A two-part forearm of a toy robot encloses the elbow joint at one end and the fist at the other. This half faces the body, where no fastener should show.

With the elbow face's centre as datum, y along the forearm, x up:
- The outer half has screw tubes ending on the seam at (x, y) -9.4, 31.5; -12, 9; and 9, 8.5, each with a 5.2 mm socket 1.2 mm deep and a 2.7 mm hole. The screws are 2.3 mm thick and reach 6.5 mm past the socket's floor.
- That half also has a 2.2 mm peg, 2.5 mm long, at 11.5, 38, and a tongue 0.8 mm high along the seam's upper and lower edges from y 3 to 38, on the inner half of its wall.
- The elbow's six-sided neck has corners on a 9.3 mm radius, at 0, 72, 144, 180, 252 and 324 degrees from up to outward, and a flange of 11 mm radius at y 1.75 to 3.3.
- The fist's neck, 21.6 by 16.8 mm, leaves at y 47.6; its flange is at y 44.1 to 45.6.
- A child's 17 N at the hand loads the elbow with 1.05 N m.
- Make 100,000 a year.

Since no fastener may show here, this half receives the screws. Three 4.8 mm posts rise from its wall and stand 1.2 mm past the seam into the outer half's sockets. Their 1.8 mm pilots let the 2.3 mm screws cut their own thread in the ABS.

The sockets are 0.4 mm larger than the posts, so something else must align the shells. A 2.3 mm hole in a boss takes the peg with 0.1 mm of play, and a rebate 0.9 mm deep takes the 0.8 mm tongue. The outer edges of the seam can then close fully.

Both end walls are 1.6 mm thick and cut round half of each neck. The flanges sit behind them, so fist and upper arm are locked once the screws are in. All of it, the openings included, draws in one direction from an injection mould without slides.

The model, in FreeCAD:

```python
"""Left forearm inner.

x is up, the seam lies at z = 0 and +z points outward. y counts from 10 mm behind the elbow face, so each y here is 10 more than in the brief.
"""

import math
import FreeCAD as App
import Part
from FreeCAD import Vector

WALL = 1.6
DRAFT = 1.0
PIN_DRAFT = 0.9
BORE_DRAFT = 0.6
PAST = 0.5  # how far a room reaches past its seam
FIT = 0.1  # on diameter, in locating sockets
LEAD_IN = 0.3
LIP, LIP_H = 0.8, 0.8  # a seam's tongue stands so far inside the skin, and so high
DOWEL_D, DOWEL_L, DOWEL_BOSS = 2.2, 2.5, 4.6  # pegs that locate two halves
PILOT, PILOT_DEPTH = 1.8, 16.5
POST = 4.8
SPIGOT = 1.2  # how deep a post enters its socket
ROLL = 36
ELBOW_KEY = 9.3
REAR = 10
FOREARM = ((REAR, 13.9), (14, 16), (21, 17.7), (30, 18.2), (42, 17.2), (55, 15))
CUFF = ((49.3, 15), (51, 17), (53.8, 17.5), (56.2, 16.5), (57.6, 14.4))
SPINE = [(-1, 11), (3.3, 11), (3.9, 42.5), (1.9, 44.5), (1.9, 51), (-1, 51)]  # the raised strip on the left one: across, along
DISC_Y, DISC = 29, ((0, 16), (6.2, 16), (5.7, 19.3), (5.1, 19.8), (4.2, 19.8), (3.7, 19), (0, 19))
FOREARM_SCREWS = [(-9.4, 41.5), (-12, 19), (9, 18.5)]  # the two at the elbow clamp its key from both sides
FOREARM_DOWEL = (11.5, 48)  # this peg and the stepped seam locate the halves
FOREARM_LIP = (-25, 25, 13, 48)
WRIST = (10.8, 8.4)  # half sizes of the fist's neck


def tan(degrees):
    return math.tan(math.radians(degrees))


def polar(radius, degrees):
    return radius * math.cos(math.radians(degrees)), radius * math.sin(math.radians(degrees))


def outline(points, z=0, inset=0):
    """A closed wire at height z through corners (x, y), set in by inset."""
    area = sum(a[0] * b[1] - a[1] * b[0] for a, b in zip(points, [*points[1:], points[0]]))
    points = [Vector(x, y, z) for x, y in (points if area > 0 else points[::-1])]
    corners = []
    for a, b, c in zip([points[-1], *points], points, [*points[1:], points[0]]):
        u, v = (b - a).normalize(), (c - b).normalize()
        turn = math.atan2(u.cross(v).z, u.dot(v))
        inward = Vector(0, 0, 1).cross(u + v).normalize()
        corners.append(b + inward * (inset / math.cos(turn / 2)))
    return Part.makePolygon([*corners, corners[0]])


def prism(points, z0, z1, draft=DRAFT, inset=0):
    """An outline drawn from z0 to z1; it narrows on its way by the draft (and widens by a negative one)."""
    return Part.makeLoft([outline(points, z0, inset), outline(points, z1, inset + tan(draft) * abs(z1 - z0))], True, True)


def oblong(x0, x1, y0, y1):
    return [(x0, y0), (x1, y0), (x1, y1), (x0, y1)]


def turned(profile, at=(0, 0)):
    """A profile of (radius, height) revolved about an axis along z through at."""
    points = [Vector(r, 0, h) for r, h in profile]
    face = Part.Face(Part.makePolygon([*points, points[0]]))
    return face.revolve(Vector(0, 0, 0), Vector(0, 0, 1), 360).translated(Vector(at[0], at[1], 0))


def peg(d, z0, z1, at=(0, 0), draft=PIN_DRAFT):
    """A round post or core pin, d across at z0; it narrows towards z1 by the draft (and widens by a negative one)."""
    return turned([(0, z0), (d / 2, z0), (d / 2 - tan(draft) * abs(z1 - z0), z1), (0, z1)], at)


def spindle(profile, inset=0):
    """A smooth solid of revolution about y; profile: (place, radius)."""
    near = [(profile[max(k - 1, 0)], profile[min(k + 1, len(profile) - 1)]) for k in range(len(profile))]
    rows = [(s, r - inset * math.hypot(1, (b[1] - a[1]) / (b[0] - a[0]))) for (s, r), (a, b) in zip(profile, near)]
    points = [Vector(0, s, r) for s, r in rows]
    curve = Part.BSplineCurve()
    curve.interpolate(points)
    rim = Part.makePolygon([points[-1], Vector(0, rows[-1][0], 0), Vector(0, rows[0][0], 0), points[0]])
    face = Part.Face(Part.Wire([curve.toShape(), *rim.Edges]))
    return face.revolve(Vector(0, 0, 0), Vector(0, 1, 0), 360)


def barrel(profile, inset=0):
    """The inner half of a spindle, with drafted ends."""
    ends = profile[0][0] + 0.05, profile[-1][0] - 0.05
    return spindle(profile, inset).common(prism(oblong(-50, 50, *ends), PAST if inset > 0 else 0, -40, DRAFT, inset))


def eased(d, mouth, end, at=(0, 0)):
    """The cutter of a plain bore along z, with a lead-in at its mouth."""
    way, r = math.copysign(LEAD_IN, end - mouth), d / 2
    return turned([(0, mouth - way), (r + 2 * LEAD_IN, mouth - way), (r, mouth + way), (r, end), (0, end)], at)


def post_tip(at):
    """The end of a post, which stands out past the seam."""
    r = POST / 2
    return turned([(0, 0), (r, 0), (r, SPIGOT - 0.3), (r - 0.3, SPIGOT), (0, SPIGOT)], at)


def pilot(at):
    """The hole that a screw cuts its thread in; it stops at the skin."""
    return peg(PILOT, SPIGOT, SPIGOT - PILOT_DEPTH, at, BORE_DRAFT).common(spindle(FOREARM, WALL))


def dowel_socket(at, root):
    return peg(DOWEL_BOSS, 0, root, at, -PIN_DRAFT).cut(eased(DOWEL_D + FIT, 0, math.copysign(DOWEL_L + 0.5, root), at))


def seam_slab(inset, z0, z1):
    """The forearm's outline near the seam, set in by inset, drawn from z0 to z1."""
    face = max(barrel(FOREARM, inset).Faces, key=lambda f: f.CenterOfMass.z)
    return face.translated(Vector(0, 0, z0 - PAST)).extrude(Vector(0, 0, z1 - z0))


def rebate():
    """A band that follows the seam and takes in the other half's tongue."""
    x0, x1, y0, y1 = FOREARM_LIP
    z0, z1 = -LIP_H - FIT, 0.2
    band = seam_slab(LIP - FIT, z0, z1).cut(seam_slab(WALL + 0.2, z0 - 1, z1 + 1))
    return band.common(Part.makeBox(x1 - x0 + 0.6, y1 - y0 + 0.6, 18, Vector(x0 - 0.3, y0 - 0.3, -9)))


def elbow_key(y0, y1, grown=0):
    """A hexagon about y, with corners on the seams of both the upper arm and the left forearm."""
    corners = [polar(ELBOW_KEY, a + b) for b in (0, 180) for a in (0, ROLL, 90 + ROLL / 2)]
    return prism(corners, -y0, -y1, 0, -grown).rotated(Vector(0, 0, 0), Vector(1, 0, 0), 90)


def forearm_form(inset=0):
    return barrel(FOREARM, inset).fuse(barrel(CUFF, inset)).removeSplitter()


def elbow_hole():
    return elbow_key(REAR - 1, REAR + WALL + 1, 0.08).rotated(Vector(0, 0, 0), Vector(0, 1, 0), ROLL)


def wrist_hole():
    end, (w, h) = CUFF[-1][0], WRIST
    return prism(oblong(-w - 0.12, w + 0.12, end - 4.6, end + 1), 1, -(h + 0.1))


spine = prism(SPINE, 10, 25, 0).rotated(Vector(0, 0, 0), Vector(0, 1, 0), 90).common(barrel(FOREARM, -0.5))
skin = forearm_form().fuse(spine).removeSplitter()
outside = skin.fuse(turned([(r, -z) for r, z in DISC], (0, DISC_Y))).removeSplitter()

# the room is taken out but for the posts and the dowel's socket
root = -22
posts = [peg(POST, 0, root, at, -PIN_DRAFT) for at in FOREARM_SCREWS]
room = forearm_form(WALL).cut([*posts, dowel_socket(FOREARM_DOWEL, root)])
half = outside.cut(room)

half = half.fuse([post_tip(at) for at in FOREARM_SCREWS]).removeSplitter()
half = half.cut([pilot(at) for at in FOREARM_SCREWS])
half = half.cut(rebate())
half = half.cut([elbow_hole(), wrist_hole()])

result = half.removeSplitter()
Part.show(result)
```
